- Raises a satellite antenna above a rover's roof rail.
- Rail: 40 mm wide, its long edges rounded to 3 mm, so that the top is flat over 34 mm but for an 8 mm slot, with a hole for one M8 screw from below. Its top is the datum.
- Antenna: 250 g, 115 mm across, with a flat foot 62 mm wide and a 5/8-11 thread 18 mm deep in its middle.
- On one of the rails a radio, 30 mm high, begins 51 mm from the stem's axis, so it lies partly under the antenna.
- Someone may lean on the antenna: allow 100 N sideways, 20 mm above the antenna's foot.
- Sun, rain and ash. The antenna is screwed on by hand.
- Quantity: two a year.

The antenna's edge is 57.5 mm from the axis and the radio starts at 51, so the antenna has to stand clear above 30 mm. I make the stem 58 mm high, which leaves 28 mm for the radio's top and for fingers.

It is round all over and only two are made, so it is turned from 6061 bar in one piece with its stud. The foot is 38 mm across and stays within the 40 mm rail; only its outermost 2 mm on each side hang over the rounded edges. A 100 N push at 78 mm is 7.8 N m; about the edge of the rail's flat, 17 mm out, the screw takes some 460 N, which is little for M8. Its thread is 16 mm deep.

The waist narrows to 30 mm to save weight. The top widens to 60 mm and supports nearly all of the antenna's foot, so the stud only pulls. The stud has 12 mm of thread above a 4 mm undercut, which lets the antenna screw down flat. Both fit in the 18 mm socket.

The model, in CadQuery:

```python
"""Antenna stem."""

import cadquery as cq

PITCH = {2: 0.4, 2.5: 0.45, 3: 0.5, 4: 0.7, 5: 0.8, 6: 1, 8: 1.25, 10: 1.5, 12: 1.75}
STEM_H = 58
UNC_5_8 = (15.875, 2.309)


def tapped(size, depth):
    """A blind thread and the tap drill's hole under it."""
    return (size, depth), (round(size - PITCH[size], 1), depth + 3 * PITCH[size])


stud = UNC_5_8[0] / 2
stem = (
    cq.Workplane("XZ")
    .polyline([
        (0, 0), (19, 0), (19, 4), (15, 12), (15, 32), (30, STEM_H - 4), (30, STEM_H),
        (6.2, STEM_H), (6.2, STEM_H + 4), (stud, STEM_H + 4),
        (stud, STEM_H + 14.5), (stud - 1.5, STEM_H + 16), (0, STEM_H + 16),
    ])
    .close()
    .revolve(360, (0, 0), (0, 1))
)
stem = stem.edges(cq.selectors.BoxSelector((-1, -1, 11), (1, 1, 13))).fillet(10)
stem = stem.edges(cq.selectors.BoxSelector((-1, -1, 31), (1, 1, 33))).fillet(20)

thread, drill = tapped(8, 16)
stem = stem.faces("<Z").workplane(origin=(0, 0, 0)).cboreHole(drill[0], *thread, depth=drill[1])

result = stem
```
